An inset plate finishes the side cover of a tracked pool robot and keeps the drive pulley from sliding off its journal. Datum: x along the robot from its middle, y above floor, z outward.

- The cover's recess has its floor at z = 202.5. It lies 0.3 mm outside the outline (0, 169), (±112, 119), (±112, 84), (±102, 66), (0, 82), with corner radii 28, 10, 10, 3 and 70.
- The cover's face is an arc of 6,500 mm radius, crest z = 206; the plate should be flush.
- A 50 mm window in the recess is centred on the pulley, (0, 121).
- The pulley's hub is 29.6 mm across and ends at z = 196. Ribs round it, out to 17.9 mm radius, end at z = 194.5.
- Screws, 3.5 mm: seats at z = 196.5, on posts of the frame behind the cover at (±72.5, 107) and on the cover at (0, 88), reached through 11.6 mm holes.
- Sand, sun, knocks against walls. 40,000 a year.

The pulley needs an end stop 7.5 mm below the recess floor, and its hub may stay visible as a sign that the drive turns. A funnel does both. It narrows from 50 mm at the face to a 31 mm throat round the hub, and the throat's end stands at z = 195, 0.5 mm from the pulley's ribs. Twenty-four fine ribs line the cone.

The plate is up to 3.5 mm thick and follows the cover's arc. Three sunk wells reach down to the screw seats, so the heads lie below the face. Two of these screws pass into the posts at (±72.5, 107), so the stop is tied to more than the cover's skin.

ASA stands the sun. The two-plate mould parts at the back, with its gate at one end; there the plate stops 0.6 mm short of the recess, so that the gate's scar does not touch.

The model, in build123d:

```python
"""Cover plate. The inset plate with its funnel round the drive pulley's hub."""

import math
from build123d import *

WALL = 2.5
DRAFT = 1
FINE_DRAFT = 0.6  # ribs, bosses and deep walls
GATE_ROOM = 0.6  # between an edge that has a gate's scar and its neighbour
CLEAR = {2.9: 3.2, 3.5: 3.9, 4.2: 4.6, 3: 3.4, 4: 4.5}
WELL = {2.9: 6.6, 3.5: 7.8, 4.2: 9.2}  # room for a sunk head
DRIVE_Z = 121
IDLER_X = 72.5
IDLER_Z = 107
COVER_Y = 206
COVER_CROWN_R = 6500
PLATE_OUTLINE = [(0, 169, 28), (112, 119, 10), (112, 84, 10), (102, 66, 3), (0, 82, 70)]
PLATE_END_X = PLATE_OUTLINE[1][0] + 0.3 - GATE_ROOM  # the plate ends short of its recess, for the gate's scar
PLATE_Y, PLATE_SEAT_Y, PLATE_SCREWS = 202.5, 196.5, [(-IDLER_X, IDLER_Z), (IDLER_X, IDLER_Z), (0, 88)]
FUNNEL_R, THROAT_R, THROAT_Y = 25, 15.5, 195
XZ = Plane.XZ
ADD, CUT, KEEP = Mode.ADD, Mode.SUBTRACT, Mode.INTERSECT
ORIGIN = [(0, 0)]
FAR = 400


def tan(degrees):
    return math.tan(math.radians(degrees))


def about_y(corners):
    """An outline from its half at +x."""
    return [*corners, *[(-x, y, *r) for x, y, *r in reversed(corners) if x]]


def oblong(width, height, radius=0, at=(0, 0), angle=0):
    """Corners of a rectangle; a radius of half its height makes it a slot."""
    points = [Vector(sx * width / 2, sy * height / 2).rotate(Axis.Z, angle) for sx, sy in ((1, 1), (-1, 1), (-1, -1), (1, -1))]
    return [(at[0] + p.X, at[1] + p.Y, radius) for p in points]


def outline(corners, level=0, inset=0, plane=Plane.XY):
    """A sketch through corners (x, y, radius) at a level over the plane, moved in all round by inset."""
    points = [Vector(c[0], c[1]) for c in corners]
    hand = math.copysign(1, sum(a.cross(b).Z for a, b in zip(points, points[1:] + points[:1])))
    turns = []
    for k, corner in enumerate(corners):
        a, b = (points[k] - points[k - 1]).normalized(), (points[(k + 1) % len(points)] - points[k]).normalized()
        point = points[k] + Vector(-a.Y - b.Y, a.X + b.X) * (hand * inset / (1 + a.dot(b)))
        bend = math.atan2(a.cross(b).Z, a.dot(b))
        radius = max(corner[2] - inset * hand * math.copysign(1, bend), 0.2) if len(corner) > 2 and corner[2] else 0
        reach = radius * math.tan(abs(bend) / 2)
        turns.append((point - a * reach, point + (b - a).normalized() * (radius / math.cos(bend / 2) - radius), point + b * reach))
    edges = []
    for (start, middle, end), following in zip(turns, turns[1:] + turns[:1]):
        if (end - start).length > 1e-6:
            edges.append(Edge.make_three_point_arc(start, middle, end))
        if (following[0] - end).length > 1e-6:
            edges.append(Edge.make_line(end, following[0]))
    return Face(Wire(edges)).moved(plane.offset(level).location)


def prism(corners, start, end, draft=0, inset=0, plane=Plane.XY, mode=ADD):
    """Extrudes an outline from one level to another, narrowing by the draft."""
    sketch = outline(corners, start, inset, plane)
    if draft:
        loft([sketch, outline(corners, end, inset + abs(end - start) * tan(draft), plane)], ruled=True, mode=mode)
    else:
        extrude(sketch, abs(end - start), plane.z_dir * math.copysign(1, end - start), mode=mode)


def pegs(d, start, end, at=ORIGIN, draft=FINE_DRAFT, plane=Plane.XY, mode=ADD):
    """Round bosses or holes, d across at the first level and narrowing by the draft toward the second."""
    height = abs(end - start)
    with Locations(*[plane.location * Pos(x, y, (start + end) / 2) * Rot(180 * (end < start), 0, 0) for x, y in at]):
        if draft:
            Cone(d / 2, d / 2 - height * tan(draft), height, mode=mode)
        else:
            Cylinder(d / 2, height, mode=mode)


def holes(d, start, end, at=ORIGIN, draft=0, plane=Plane.XY):
    pegs(d, start, end, at, draft, plane, CUT)


def turned(profile, mode=ADD):
    """Revolves a profile of (radius, height) about z."""
    revolve(outline(profile, plane=XZ), Axis.Z, mode=mode)


def drafted(corners, start, end, draft=FINE_DRAFT, inset=0, plane=Plane.XY):
    """The solid of prism(), for use in a pattern."""
    with BuildPart() as solid:
        prism(corners, start, end, draft, inset, plane)
    return solid.part


def cover_crown(below=0):
    """The cover's face is an arc, seen from above."""
    return Solid.make_cylinder(COVER_CROWN_R - below, FAR, Plane((0, -100, COVER_Y - COVER_CROWN_R), (0, 0, -1), (0, 1, 0)))


with BuildPart() as funnel:
    turned([(THROAT_R, THROAT_Y), (THROAT_R + 2.6, THROAT_Y), (FUNNEL_R - 0.6, PLATE_Y), (FUNNEL_R, PLATE_Y + 1), (FUNNEL_R, COVER_Y - 0.5), (THROAT_R, THROAT_Y + 1)])
    with PolarLocations(0, 24):  # fine ribs
        add(drafted([(THROAT_R + 0.6, THROAT_Y + 1), (FUNNEL_R - 1, COVER_Y - 2), (FUNNEL_R - 1.2, COVER_Y - 1.4), (THROAT_R + 0.6, THROAT_Y + 2.4)], -0.6, 0.6, 0, plane=XZ))
with BuildPart() as plate:
    prism(about_y(PLATE_OUTLINE), PLATE_Y, COVER_Y + 1, 2)
    add(cover_crown(), mode=KEEP)
    prism(oblong(2 * PLATE_END_X, FAR), PLATE_Y, COVER_Y + 1, 2, mode=KEEP)
    holes(2 * FUNNEL_R - 4, PLATE_Y, COVER_Y + 0.5, [(0, DRIVE_Z)], -32)
    add(funnel.part.moved(Pos(0, DRIVE_Z)))
    pegs(WELL[3.5] + 3.4, PLATE_SEAT_Y, PLATE_Y + 1, PLATE_SCREWS, -FINE_DRAFT)
    holes(WELL[3.5] - 0.4, PLATE_SEAT_Y + WALL, COVER_Y + 1, PLATE_SCREWS, -DRAFT)
    holes(CLEAR[3.5], PLATE_SEAT_Y, PLATE_SEAT_Y + WALL, PLATE_SCREWS)

result = plate.part
```
